The curved neck of a robot's elbow is a hollow casting with its crown cut away, so that a joint's screws and a harness can be reached. The missing crown needs a removable cover.

Datum: the flat seat of the cut; x runs forward along it, z up.
- At x = 117 the seat ends at an upright step of the casting.
- The neck is oval, 102 mm wide. Its crown line passes z = 3 at x = 0, 27 at 35, 40 at 71 and 42 at 109. The cover must carry on this surface.
- M3 threads, 8 mm deep: (34, ±35) and (108, ±41.5).
- Foam on the seat: 2 mm, squeezed to 1.2. Foam on the step: 3 mm, squeezed to 2.
- The harness below needs the hollow kept free.

People touch it; splashes and dust reach it (IP54). Yearly need: 2,000.

A doubly curved surface at 2,000 a year calls for moulding. The cover is PC-ABS with 2.5 mm walls, and its outside is the neck's own surface.

The difficult edge is the front. A gasket on the seat cannot seal the upright step, so the cover stops at x = 115 and leaves 2 mm for the foam there. Its front is an open arch whose edge presses that foam. An end wall would seal no better and would take room from the harness.

- Four screws hold it, two near the step and two further back. Each sits in a pocket with a 2.5 mm floor, open to the side, so its head lies below the surface.
- Collars of Ø6.2 reach 1.2 mm below the rim. They pass the seat's foam and stop on the casting, which sets the squeeze.
- The pockets have 1.5° of draft.

CAD program (build123d, mm):

```python
"""Neck cover.

x and y are those of the casting's seat; z = 0 is the cover's rim, 1.2 above the seat.
NECK_ROWS are in the elbow's own frame, in which NECK_RIM places the seat.
"""

import math
from collections import namedtuple
from functools import cache
from build123d import *

NECK_ROWS = [  # the elbow's neck: outer and inner point (x, z) of each section, and its half width
    ((108, 161), (108, 59), 51), ((70, 154), (93, 54), 51), ((36, 138), (81, 45), 51),
    ((7, 112), (71, 33), 51), ((-16, 77), (60, 17), 51), ((-37, 25), (42, -14), 51)]
GASKET_GAP = 1.2
COVER_WALL = 2.5
COVER_FLOOR = 2.5
STOP_D = 6.2
FOAM_GAP = 2
SLOT_PLAY = 0.5  # a slot is so much longer than wide; this cover has none
CLEARANCE = {2: 2.4, 2.5: 2.9, 3: 3.4, 4: 4.5, 5: 5.5, 6: 6.6, 8: 9, 10: 11}
PITCH = {2: 0.4, 2.5: 0.45, 3: 0.5, 4: 0.7, 5: 0.8, 6: 1, 8: 1.25, 10: 1.5}
COUNTERSINK = {4.5: 9.2, 6.6: 14.8}


def polar(r, angle):
    return r * math.cos(math.radians(angle)), r * math.sin(math.radians(angle))


def frame(origin, z_dir, x_dir):
    return Plane(origin, x_dir=x_dir, z_dir=z_dir).location


def outline(corners):
    """A sketch through corners (x, y), or (x, y, radius) where they are rounded."""
    with BuildSketch() as sketch:
        Polygon(*[c[:2] for c in corners], align=None)
        for x, y, *radius in corners:
            if radius:
                fillet(sketch.vertices().sort_by_distance((x, y, 0))[0], radius[0])
    return sketch.sketch.face()


def turned(corners, at=Location()):
    """A half section (r, z) revolved about the z axis of at."""
    return at * Solid.revolve(Plane.XZ * outline(corners), 360, Axis.Z)


def ring(inner_d, outer_d, z0, z1, at=Location()):
    return turned([(inner_d / 2, z0), (outer_d / 2, z0), (outer_d / 2, z1), (inner_d / 2, z1)], at)


def prism(face, z0, z1, at=Location()):
    return at * Solid.extrude(Pos(0, 0, z0) * face, (0, 0, z1 - z0))


def oval(at, left, right, half, fullness=2.0):
    """A closed section from -left to right along x; the right side is an ellipse at fullness 2 and squarer above."""
    points = []
    for k in range(32):
        c, s = polar(1, 180 + 360 * k / 32)
        swell = (abs(c) ** fullness + abs(s) ** fullness) ** (-1 / fullness) if c > 0 else 1
        points.append(Vector((right if c > 0 else left) * c * swell, half * s * swell))
    return at * Wire([Edge.make_spline(points, periodic=True, parameters=list(range(33)))])


Holes = namedtuple("Holes", "name kind d points z0 z1 at", defaults=[Location()])


def drilled_size(holes):
    """Diameter and full-diameter depth of the drill that goes first."""
    depth = abs(holes.z1 - holes.z0)
    if holes.kind.startswith("tap"):
        return round(holes.d - PITCH[holes.d], 2), depth + (3 * PITCH[holes.d] if holes.kind == "tap" else 0)
    if holes.kind.startswith("ream"):
        return holes.d - 0.2, depth + (1 if holes.kind == "ream" else 0)
    return holes.d, depth


def slot_sketch(width, x, y):
    with BuildSketch() as slot, Locations((x, y)):
        SlotCenterToCenter(SLOT_PLAY, width, math.degrees(math.atan2(y, x)))
    return slot.sketch.face()


def drill(*sets):
    """Cuts sets of holes into the part that is being built."""
    tools = []
    for holes in sets:
        way, r = math.copysign(1, holes.z1 - holes.z0), holes.d / 2
        if holes.kind.startswith("slot"):
            tools += [prism(slot_sketch(holes.d, *p), holes.z0 - way, holes.z1, holes.at) for p in holes.points]
            continue
        profile = [(0, holes.z0 - way), (r, holes.z0 - way), (r, holes.z1), (0, holes.z1)]
        if holes.kind in ("tap", "ream"):
            d, depth = drilled_size(holes)
            floor = holes.z0 + way * depth
            profile[3:] = [(d / 2, holes.z1), (d / 2, floor), (0, floor + way * d / 2 * math.tan(math.radians(20)))]
        if holes.kind == "countersink":
            profile[1:2] = [(COUNTERSINK[holes.d] / 2 + 1, holes.z0 - way), (r, holes.z0 + way * (COUNTERSINK[holes.d] / 2 - r))]
        tool = turned(profile)
        tools += [holes.at * Pos(x, y) * tool for x, y in holes.points]
    if tools:
        add(tools, mode=Mode.SUBTRACT)


def cut(*tools):
    for tool in tools:
        add(tool, mode=Mode.SUBTRACT)


NECK_RIM, NECK_STEP = Pos(-15, 0, 74) * Rot(0, -22, 0), 117
NECK_SCREWS = [(x, s * y, s * 90) for x, y in ((34, 35), (108, 41.5)) for s in (1, -1)]


def lug(screw, r, z0, z1, draft=0.0):
    """A boss or pocket round a cover screw that runs out to the wall."""
    x, y, angle = screw
    grown = r + (z1 - z0) * math.tan(math.radians(draft))
    wires = [Pos(0, 0, z) * Wire([Edge.make_three_point_arc((0, s), (-s, 0), (0, -s)), *Wire.make_polygon([(0, -s), (20, -s), (20, s), (0, s)], close=False).edges()])
             for z, s in ((z0, r), (z1, grown))]
    return Pos(x, y) * Rot(0, 0, angle) * (Solid.make_loft(wires, True) if draft else Solid.extrude(Face(wires[0]), (0, 0, z1 - z0)))


@cache
def neck(wall):
    sections = []
    for outer, inner, half in NECK_ROWS:
        a, b = Vector(outer[0], 0, outer[1]), Vector(inner[0], 0, inner[1])
        reach = (a - b).length / 2 - wall
        sections.append(oval(frame((a + b) / 2, Vector(0, 1, 0).cross(a - b), a - b), reach, reach, half - wall))
    return Solid.make_loft(sections)


def neck_opening(drop=0.0, back=0.0):
    """What lies over the stepped seat of the neck cover."""
    return NECK_RIM * Solid.make_box(NECK_STEP + 40 - back, 140, 90, Plane((-40, -70, -drop)))


def neck_cover_body(wall=0.0):
    """The crown of the elbow's neck; its front end presses a foam strip against the casting's step."""
    body = neck(wall) & (neck_opening(1 - GASKET_GAP, -1) if wall else neck_opening(-GASKET_GAP, FOAM_GAP))
    return (NECK_RIM * Pos(0, 0, GASKET_GAP)).inverse() * body.solid()


def gasket_stops(screws, hole=CLEARANCE[3]):
    """Collars that pass through a gasket, so that the screws clamp solid and squeeze its foam by 0.8."""
    return [ring(hole, STOP_D, -GASKET_GAP, 0, Pos(*s[:2])) for s in screws]


body = neck_cover_body
screws = NECK_SCREWS
hole = CLEARANCE[3]

height = body().bounding_box().max.Z + 1
with BuildPart() as cover:
    add(body())
    cut(body(COVER_WALL).cut(*[lug(s, 5.3, -2, height, 1.5) for s in screws]))
    cut([lug(s, 3.3, COVER_FLOOR, height, 1.5) for s in screws])
    drill(Holes("screws", "drill", hole, [s[:2] for s in screws], COVER_FLOOR, 0))
    add(gasket_stops(screws, hole))

result = cover.part
```
